An operator's panel box of 1.5 mm steel sheet hangs by one side wall from a machine's column, and this piece must stop the bolts from tearing through that wall. Measured from the box's front face and mid-height, four M6 bolts pass at depths of 45 and 105 mm, 85 mm above and below the middle. Inside, the wall is flat and free from 1.5 to 115.4 mm deep and for 116 mm either way in height. People lean on the box: count on 250 N in any direction at its outer side, 238 mm from the column. One goes into each of 60 machines a year.

The worst pull is forwards or backwards at the far side: 250 N x 238 mm = 59.5 N m. With one row of bolts as the pivot, the other row is 60 mm away, so each of its two bolts pulls with about 500 N. A button head 10.5 mm wide would dish the thin wall.

I back the wall with a plate of 3.04 mm S235, laser-cut and welded inside before the box is coated. Under the heads the steel is then 4.6 mm thick.

The plate is 200 mm high and 110 mm deep with 4 mm corners. It lies from 4 to 114 mm behind the face, so it fills the free depth and carries the pull out toward the stiff edges at front and back. The four 6.6 mm holes sit toward its rear, where the bolts are. All four bolts share this one plate.

The model, in build123d:

```python
"""Panel doubler. Spreads the pull of the four bolts over the box's wall.

The origin is the middle of the side that lies on the wall, at the box's mid-height and 59 mm behind its front face.
x points up, y towards the front face and z into the box.
"""

import itertools
from build123d import *

def grid(xs, ys, zs):
    """Every point with one of these x, y and z."""
    return list(itertools.product(*(v if isinstance(v, (tuple, list, range)) else (v,) for v in (xs, ys, zs))))


def pair(half, middle=0):
    return middle - half, middle + half


THICK = 3.04
CLEAR = {3: 3.4, 4: 4.5, 5: 5.5, 6: 6.6, 8: 9, 16: 17.5}
COLUMN_D = 90
COLUMN_Y = 191
SLOT_PITCH = 30
BOX_W = 238
BOX_D = 120
BOX_Y = COLUMN_Y + COLUMN_D / 2 - BOX_D
BOX_BOLTS = grid(-BOX_W / 2, pair(85), pair(SLOT_PITCH, BOX_Y - COLUMN_Y))
DOUBLER, DOUBLER_Z = (200, 110), -59


def circles(points, d):
    """Holes in the sketch that is open."""
    with Locations(*[p[:2] for p in points]):
        Circle(d / 2, mode=Mode.SUBTRACT)


size = DOUBLER
t = THICK
r = 4
screws = [(y, z - DOUBLER_Z) for _, y, z in BOX_BOLTS]
d = CLEAR[6]

with BuildPart() as part:
    with BuildSketch():
        RectangleRounded(*size, r)
        if screws:
            circles(screws, d)
    extrude(amount=t)

result = part.part
```
